- Rigid internal gear of a 50:1 strain wave reducer, held by the customer's housing. 3,000 a year.
- Datum: front face of the bearing's inner ring, which has a 54 mm seat 1.7 mm deep and sixteen M2.5 threads on a 60 mm circle. A 2 mm pin stands up to 2.1 mm out of this face, at 28.6 mm radius, midway between two threads.
- Flexible gear: 100 stub involute teeth of 25°, module 0.5, 0.6 mm high, 51.27 mm over the tips when round, from 1.5 mm behind the datum to 3.7 mm in front. An oval cam pushes them out 0.40 mm at 0.7 mm in front, and 0.50 mm at the front end. Between these two heights the teeth taper, to 0.04 mm less per flank at the front end, so that the whole face bears in a straight gap.
- Housing: 64.5 mm pilot bore, four 2.5 mm dowels on the 60 mm circle, midway between screws.
- 69 N m momentary; backlash 20 arc seconds at most.
- Greased; cost matters, and one special tool is acceptable.

A 50:1 ratio against 100 teeth needs 102 here. I turn the ring from continuously cast ductile iron tube and broach the teeth, so their fitted shape is paid for once in the tool. Spigot and pilot are then ground true to the teeth.

Each gap follows the room that the mating tooth sweeps, with 0.014 mm added per flank, and an arc eases the tips so that teeth enter freely. The roots lie at 26.23 mm radius: 25.635 for the mating tip, 0.496 for its travel at the mouth and 0.1 clear.

The spigot is 1.5 mm long, so the ring seats on its flange and not on the floor of the recess. The flange is 4 mm high and leaves 2.4 mm between tooth roots and screw holes. A blind hole, 2.1 mm across and 2.4 mm deep, takes the pin and lines up the 2.7 mm screw holes without lifting the ring.

The part in CadQuery (millimetres):

```python
"""Circular spline. Rigid ring with 102 inner teeth; its spigot centres it in the inner ring, and the plug pin clocks it.

It is drawn front up, at its height above the reducer's rear face; the datum, the inner ring's front face, is at z = 14.5.
"""

from math import acos, cos, degrees, pi, radians, sin, tan
import cadquery as cq

BODY_H = 18.5
EDGE = 0.3  # chamfer on edges and lead-ins
FINE_EDGE = 0.2  # chamfer on low steps and small holes
FIT = 0.01  # play of the ground spigot, off the shaft; it is paired with its seat by size, to hold this within 0.005
DRILL_POINT = 140
SPLINE_PCD, SPLINE_BOLTS = 60, 16
SPLINE_CLEAR = 2.7
SPLINE_DOWELS, DOWEL_D = 4, 2.5  # H7, in the circular spline alone, for the host's ISO 8734 pins
SPLINE_STEP = 360 / SPLINE_BOLTS
DOWEL_ANGLE = SPLINE_STEP / 2
MODULE, FLEX_TEETH, RIGID_TEETH = 0.5, 100, 102
PRESSURE_ANGLE = 25  # the flexspline has stub involutes in place of double arcs
TOOTH_H = 0.6
TOOTH_THINNING = 0.24  # makes tooth and gap about equally wide at half height
WAVE = 0.8 * MODULE  # at the balls: how far the cam pushes the wall out on its long axis, and lets it in on the short one
TIP_CLEAR, ROOT_CLEAR, ROOT_FILLET = 0.02, 0.1, 0.15
FLANK_SWEEP = 0.014  # how far a flank moves sideways from the long axis to where it bears, 13 degrees on; under 10 arc seconds of backlash are left
TIP_RELIEF, TIP_RELIEF_H = 0.06, 0.2  # an arc eases the circular spline's tips, so that teeth enter without touching
TEETH_Z = 13  # rear end of the mesh
FLEX_BORE = 49.07  # H6; outside of a size 20 flexible bearing
FLEX_TOP = 18.2
TOOTH_WALL = 0.5
WEB_WALL = 0.1
RIM_H = 2.8
DIAPHRAGM_Z = RIM_H - WEB_WALL
FLEX_ROOT_R = FLEX_BORE / 2 + TOOTH_WALL
FLEX_TIP_R = FLEX_ROOT_R + TOOTH_H
CAM_TOP = 18
BEARING_Z = 12.4
BALL_Z = (BEARING_Z + CAM_TOP) / 2
MOUTH_WAVE = WAVE * (FLEX_TOP - DIAPHRAGM_Z) / (BALL_Z - DIAPHRAGM_Z)  # the tube flares from the diaphragm to its open end
SPLINE_D, SPLINE_Z, SPLINE_EDGE = 64.5, 14.5, 0.4
SPIGOT_D = 54
CLOCK_D, CLOCK_DEPTH = 2.1, 2.4  # takes the longest plug pin of ISO 2338, which lines the bolt holes up within half their play
DIMPLE_D, DIMPLE_ANGLE = 1.2, -72  # index mark
RIGID_TIP_R = FLEX_TIP_R + TIP_CLEAR
RIGID_ROOT_R = FLEX_TIP_R + MOUTH_WAVE + ROOT_CLEAR
PLUG_ANGLE = 2.5 * SPLINE_STEP  # midway between two threads
PIN_R = 28.6


def polar(r, angle):
    return r * cos(radians(angle)), r * sin(radians(angle))


def profile_shift(relief):
    """In modules, where the flexspline's gaps are cut deeper by relief."""
    return (FLEX_ROOT_R - relief) / MODULE + 1.25 - FLEX_TEETH / 2


def tooth_half_width(r, relief=0):
    """Half the thickness of a flexspline tooth at radius r."""
    involute = lambda a: tan(a) - a
    alpha, pitch_r = radians(PRESSURE_ANGLE), MODULE * FLEX_TEETH / 2
    at_pitch = MODULE * (pi / 2 + 2 * profile_shift(relief) * tan(alpha)) - TOOTH_THINNING
    return r * (at_pitch / (2 * pitch_r) + involute(alpha) - involute(acos(pitch_r * cos(alpha) / r)))


def rigid_gap_half_width(r):
    """The room that a flexspline tooth sweeps over the balls, opened toward the tips."""
    eased = max(1 - (r - RIGID_TIP_R) / TIP_RELIEF_H, 0)
    return tooth_half_width(r - WAVE) + FLANK_SWEEP + TIP_RELIEF * eased**2


def tooth_gap(half_width, radii):
    """One gap between two teeth, on the x axis, with its root rounded; each flank has an arc between each two radii, from mouth to root."""
    point = lambda r, side: polar(r, side * degrees(half_width(r) / r))
    outline = cq.Workplane("XY").moveTo(*point(radii[0], 1))
    for start, end in zip(radii, radii[1:]):
        outline = outline.threePointArc(point((start + end) / 2, 1), point(end, 1))
    outline = outline.lineTo(*point(radii[-1], -1))
    inward = radii[::-1]
    for start, end in zip(inward, inward[1:]):
        outline = outline.threePointArc(point((start + end) / 2, -1), point(end, -1))
    return cq.Sketch().face(outline.close().val()).vertices(">X").fillet(ROOT_FILLET)


def tooth_gaps():
    """All gaps of the circular spline, through its full height."""
    sketch = tooth_gap(rigid_gap_half_width, [RIGID_TIP_R - TIP_CLEAR, RIGID_TIP_R + TIP_RELIEF_H, RIGID_ROOT_R])
    gap = cq.Workplane("XY").placeSketch(sketch).extrude(BODY_H).val()
    return cq.Compound.makeCompound(
        [gap.rotate(cq.Vector(0, 0, 0), cq.Vector(0, 0, 1), i * 360 / RIGID_TEETH) for i in range(RIGID_TEETH)]
    )


def blind_hole(d, depth, origin):
    """A drilled hole with a chamfered mouth; it goes up from origin."""
    point = d / 2 / tan(radians(DRILL_POINT / 2))
    return (
        cq.Workplane("XZ", origin=origin)
        .polyline([(0, 0), (d / 2 + FINE_EDGE, 0), (d / 2, FINE_EDGE), (d / 2, depth), (0, depth + point)])
        .close()
        .revolve(360, (0, 0, 0), (0, 1, 0))
    )


r, spigot, tip = SPLINE_D / 2, (SPIGOT_D - FIT) / 2, RIGID_TIP_R
spline = (
    cq.Workplane("XZ")
    .polyline([
        (tip, TEETH_Z + EDGE), (tip + EDGE, TEETH_Z), (spigot - EDGE, TEETH_Z), (spigot, TEETH_Z + EDGE),
        (spigot, SPLINE_Z), (r - FINE_EDGE, SPLINE_Z), (r, SPLINE_Z + FINE_EDGE), (r, BODY_H - SPLINE_EDGE),
        (r - SPLINE_EDGE, BODY_H), (tip + EDGE, BODY_H), (tip, BODY_H - EDGE),
    ])
    .close()
    .revolve(360, (0, 0, 0), (0, 1, 0))
    .cut(tooth_gaps())
)
spline = (
    spline.copyWorkplane(cq.Workplane("XY", origin=(0, 0, BODY_H)))
    .polarArray(SPLINE_PCD / 2, 0, 360, SPLINE_BOLTS)
    .cskHole(SPLINE_CLEAR, SPLINE_CLEAR + FINE_EDGE, 90)
    .polarArray(SPLINE_PCD / 2, DOWEL_ANGLE, 360, SPLINE_DOWELS)
    .cskHole(DOWEL_D, DOWEL_D + 2 * FINE_EDGE, 90)
)
dimple = cq.Solid.makeCone(
    0, DIMPLE_D / 2, DIMPLE_D / 2, cq.Vector(*polar(SPLINE_PCD / 2, DIMPLE_ANGLE), BODY_H - DIMPLE_D / 2)
)
clock_hole = blind_hole(CLOCK_D, CLOCK_DEPTH, (*polar(PIN_R, PLUG_ANGLE), SPLINE_Z))

result = spline.cut(dimple).cut(clock_hole)
```
